If the rubber balls under the drone's camera gimbal tear, the gimbal must not fall. At each of its four corners we want a catch that does nothing in normal flight.

Datum: the underside of the fixed upper plate. The moving lower plate starts 13 mm below it, is 1.52 mm thick, and has a 10 mm hole on the catch's axis. In vibration it moves up to 2 mm sideways, and it may drop 2 to 3 mm before it should be caught. An M3 screw comes from below, passes through the catch and the upper plate, and threads into a clamp above.

The gimbal weighs 1.5 kg. Let any one catch hold it at 3 g, 44 N. Rain and spray; 480 a year.

A headed sleeve on the screw does this: the shank passes the moving plate, and the head waits below it. Everything is round, so it is turned, from 6061-T6 bar.

The shank is 5 mm in a 10 mm hole, which gives 2.5 mm of free movement all round when the sleeve sits dead centre. It runs 17 mm down to the head: 13 mm of gap, 1.5 mm of plate and 2.5 mm of permitted drop. So the head also limits how far the rubber stretches.

A 6 mm shank would be too thick. The sleeve has 0.2 mm of play on the screw, and the screw 0.2 mm in the upper plate's 3.4 mm hole, so on one side only 2 - 0.4 = 1.6 mm might be left, and the moving plate could knock on the shank in flight. The 5 mm shank leaves at least 2.5 - 0.4 = 2.1 mm. Its wall is 0.8 mm; a screw tightened to 1.5 kN presses it with about 140 MPa, half of what 6061-T6 yields at. The 14 mm head can't pass the 10 mm hole.

The head is 14 mm across. With the plate pushed against the 5 mm shank, the far edge of its hole lies 5 + 2.5 = 7.5 mm from the axis, 0.5 mm past the head's rim, but about three quarters of the hole's edge still land on the head. It is 3.5 mm thick, ample for 44 N. A 3.4 mm bore clears the screw, which clamps the sleeve against the upper plate and carries the load upward.

The model, in build123d:

```python
"""Safety post, drawn upside down: z = 0 is the underside of the upper plate, and +z points down in the drone. It passes the moving plate freely; its head limits the rubber balls' stretch, and catches the gimbal if they tear."""

from build123d import *

CLEAR = {2.5: 2.9, 3: 3.4, 4: 4.5}
PLATE_T = 1.52
DAMPER_GAP = 13
CATCH_D = 5  # leaves the moving plate its 2 mm, even with the sleeve and screw off centre
CATCH_HEAD = 14
CATCH_GAP = 2.5
CATCH_LENGTH = 20.5


def revolved(profile, axis=Axis.Z, mode=Mode.ADD):
    """A closed profile of (diameter, place along the axis), turned about X or Z."""
    with BuildSketch(Plane.XZ, mode=Mode.PRIVATE) as section:
        Polygon(*[(d / 2, s) if axis == Axis.Z else (s, d / 2) for d, s in profile], align=None)
    revolve(section.sketch, axis, mode=mode)


head = DAMPER_GAP + PLATE_T + CATCH_GAP
with BuildPart() as piece:
    revolved([(CLEAR[3], 0), (CATCH_D, 0), (CATCH_D, head), (CATCH_HEAD, head), (CATCH_HEAD, CATCH_LENGTH), (CLEAR[3], CATCH_LENGTH)])

result = piece.part
```
